The housing of a 16 inch portable monitor, at most 14 mm thick, seen beside matt silver laptops; 20,000 a year. Datum is the middle of its back, x right, y up, z forward. In front lies cover glass, 362 × 232 × 1.1 mm, with a 350 × 223 × 2.8 mm LCD bonded behind. Centred inside is a steel ring, 78/42 × 1.5 mm, pulled with 130 N by magnets behind the back; outside, a 38 mm cone, 4 mm high at 45°, carries the weight, and a 2.5 mm ball 70 mm below it must click at quarter turns. A 70 × 100 × 1 mm board, its parts, up to 3.3 mm high, facing back, takes M2 screws at (−162.2, −55), (−162.2, −7), (−116.2, −80) and (−116.2, 10). At the left wall, z 3.15, are USB-C sockets at y −69 and −41, and 8 × 2.8 mm keys at −20, −7 and 6. Speakers, 30 × 20 mm, lie at (±60, −88).

Thin, stiff and evenly silver means 6061-T6, milled from plate and anodised.

The depths add up to 12 mm: floor 1.2, air 0.3, parts 3.3, board 1, gap 1.8, LCD 2.8, glass 1.1, and a rim 0.5 mm ahead of the glass to meet the table first. A 4 mm ledge inside the 1 mm rim carries the glass on 0.5 mm of tape.

The thin floor keeps the magnets close. Ribs 1.5 mm wide and 2.6 mm high stiffen it, but stay out from under the board, whose four posts tie it there.

In the middle, a raised boss centres the ring, and its underside is the cone's recess, 38.2 mm wide and 4.2 mm deep. Four dimples at 70 mm radius catch the ball.

Along the left wall a bay undercuts the ledge for the board's edge. Its floor is sunk to 0.8 mm under the sockets, and a round entry lets the cutter in. Forty 2 mm holes open each speaker.

CAD program (FreeCAD, mm):

```python
"""Shell. A ribbed tray with a ledge for the glass, posts for the board, and the mount's recess and dimples in its back."""

import FreeCAD as App
import Part
from FreeCAD import Vector

CONE_D = 38
CONE_H = 4
CONE_PLAY = 0.2
RING_OD = 78
RING_ID = 42
RING_PLAY = 0.4
DETENT_R, DIMPLES, DIMPLE_D, DIMPLE_DEPTH = 70, 4, 2, 0.6
SHELL_W, SHELL_H, SHELL_R, RIM = 365, 235, 8, 1
SHELL_T, FLOOR, LEDGE, BACK_R = 12, 1.2, 4, 1
RIB_T, RIB_Z, POCKET_R = 1.5, 3.8, 5.5  # a grid of ribs stiffens the floor
RIBS_X, RIBS_Y = (-100, -41, 41, 100), (-76, -41, 0, 41, 76)
GLASS_T = 1.1
TAPE_T = 0.5
GLASS_SINK = 0.5  # behind the rim, which meets the table first
SPEAKERS = [(-60, -88), (60, -88)]
GRILLE_D, GRILLE_PITCH, GRILLE_COLUMNS, GRILLE_ROWS = 2, 3, 8, 5
PORT_WALL, BAY_FLOOR, BAY_H, BAY_R, ENTRY_R = 1, 0.8, 7, 7, 7.5
BOARD_L = 100
BOARD_GAP = 0.3
BOARD_Y = -35
BOARD_Z = 4.8
BOARD_HOLES = [(19, -20), (19, 28), (65, -45), (65, 45)]  # from the middle of the board's left edge
SCREW_D = 2
SCREW_PITCH = 0.4
POST_D, TAP_DEPTH, PILOT_DEPTH = 5, 3.6, 4.25
PORTS, PORT_W, PORT_H, PORT_R, PORT_Z = (-34, -6), 10, 3.8, 1.1, 3.15  # round a USB-C receptacle, shell 8.94 x 3.16
KEYS = (15, 28, 41)
KEY_W = 8
KEY_H = 2.8
KEY_PLAY = 0.4
GLASS_Z = SHELL_T - GLASS_SINK - GLASS_T
LEDGE_Z = GLASS_Z - TAPE_T
RECESS_D, RECESS = CONE_D + CONE_PLAY, CONE_H + CONE_PLAY
WALL_X = -SHELL_W / 2 + PORT_WALL
BOARD_X = WALL_X + BOARD_GAP
BAY_ENTRY = (RIM + LEDGE + ENTRY_R - SHELL_W / 2, BOARD_Y)
POSTS = [(BOARD_X + x, BOARD_Y + y) for x, y in BOARD_HOLES]
X, Y, Z = Vector(1, 0, 0), Vector(0, 1, 0), Vector(0, 0, 1)


def round_edges(solid, axis, radius):
    """The solid with its edges along the axis rounded."""
    edges = [e for e in solid.Edges if e.tangentAt(e.FirstParameter).cross(axis).Length < 1e-6]
    return solid.makeFillet(radius, edges)


def slot(length, width):
    """A round-ended face along y, centred on the origin."""
    r = width / 2
    y = length / 2 - r
    return Part.Face(Part.Wire([
        Part.LineSegment(Vector(r, -y, 0), Vector(r, y, 0)).toShape(),
        Part.Arc(Vector(r, y, 0), Vector(0, y + r, 0), Vector(-r, y, 0)).toShape(),
        Part.LineSegment(Vector(-r, y, 0), Vector(-r, -y, 0)).toShape(),
        Part.Arc(Vector(-r, -y, 0), Vector(0, -y - r, 0), Vector(r, -y, 0)).toShape(),
    ]))


def outline(z, inset=0):
    """The display's outline, or a line inside it, extruded up from z."""
    w, h = SHELL_W - 2 * inset, SHELL_H - 2 * inset
    return round_edges(Part.makeBox(w, h, SHELL_T, Vector(-w / 2, -h / 2, z)), Z, SHELL_R - inset)


def floor_pockets():
    """The shell's floor between its ribs, which frame the target ring and keep out from under the board."""
    w, h = SHELL_W - 2 * (RIM + LEDGE), SHELL_H - 2 * (RIM + LEDGE)
    pockets = Part.makeBox(w, h, SHELL_T, Vector(-w / 2, -h / 2, FLOOR))
    for y in RIBS_Y:
        left = RIBS_X[0] if y < BOARD_Y + BOARD_L / 2 else -SHELL_W / 2
        pockets = pockets.cut(Part.makeBox(SHELL_W, RIB_T, SHELL_T, Vector(left, y - RIB_T / 2, FLOOR)))
    # the middle rib leaves room for the ring
    middle = Part.makeBox(RIBS_X[2] - RIBS_X[1], RING_OD, SHELL_T, Vector(RIBS_X[1], -RING_OD / 2, FLOOR))
    pockets = pockets.fuse(middle).removeSplitter()
    for x in RIBS_X:
        pockets = pockets.cut(Part.makeBox(RIB_T, SHELL_H, SHELL_T, Vector(x - RIB_T / 2, -SHELL_H / 2, FLOOR)))
    return [round_edges(pocket, Z, POCKET_R) for pocket in pockets.Solids]


shell = outline(0)
shell = shell.makeFillet(BACK_R, [e for e in shell.Edges if e.BoundBox.ZMax < 1e-3])
shell = shell.cut(outline(LEDGE_Z, RIM))
shell = shell.cut(outline(RIB_Z, RIM + LEDGE))
shell = shell.cut(floor_pockets())

# bay under the ledge for the board's edge, sunk under its sockets and switches
bay = slot(BOARD_L + 2 * BAY_R, 2 * BAY_R).translated(Vector(WALL_X + BAY_R, BOARD_Y, BAY_FLOOR))
shell = shell.cut(bay.extrude(Z * BAY_H))
shell = shell.cut(Part.makeCylinder(ENTRY_R, BAY_H, Vector(*BAY_ENTRY, BAY_FLOOR)))  # where its cutter goes in

# centres the target ring
shell = shell.fuse(Part.makeCylinder((RING_ID - RING_PLAY) / 2, RECESS + FLOOR))
shell = shell.cut(Part.makeCone(RECESS_D / 2, RECESS_D / 2 - RECESS, RECESS))
dimple = Part.makeCone(DIMPLE_D / 2, 0, DIMPLE_DEPTH).translated(Vector(DETENT_R, 0, 0))
shell = shell.cut([dimple.rotated(Vector(), Z, 360 * i / DIMPLES) for i in range(DIMPLES)])

for x, y in POSTS:
    shell = shell.fuse(Part.makeCylinder(POST_D / 2, BOARD_Z, Vector(x, y, 0)))
    shell = shell.cut(Part.makeCylinder(SCREW_D / 2, TAP_DEPTH, Vector(x, y, BOARD_Z - TAP_DEPTH)))
    shell = shell.cut(
        Part.makeCylinder((SCREW_D - SCREW_PITCH) / 2, PILOT_DEPTH, Vector(x, y, BOARD_Z - PILOT_DEPTH))
    )

for x, y in SPEAKERS:
    left = x - GRILLE_PITCH * (GRILLE_COLUMNS - 1) / 2
    front = y - GRILLE_PITCH * (GRILLE_ROWS - 1) / 2
    shell = shell.cut([
        Part.makeCylinder(GRILLE_D / 2, SHELL_T, Vector(left + GRILLE_PITCH * i, front + GRILLE_PITCH * j, 0))
        for i in range(GRILLE_COLUMNS)
        for j in range(GRILLE_ROWS)
    ])

ports = [
    round_edges(
        Part.makeBox(
            PORT_WALL, PORT_W, PORT_H,
            Vector(WALL_X - PORT_WALL, BOARD_Y + y - PORT_W / 2, PORT_Z - PORT_H / 2),
        ),
        X,
        PORT_R,
    )
    for y in PORTS
]
key = slot(KEY_W + KEY_PLAY, KEY_H + KEY_PLAY).rotated(Vector(), Y, 90).extrude(X * -PORT_WALL)
keys = [key.translated(Vector(WALL_X, BOARD_Y + y, PORT_Z)) for y in KEYS]

result = shell.cut(ports).cut(keys).removeSplitter()
Part.show(result)
```
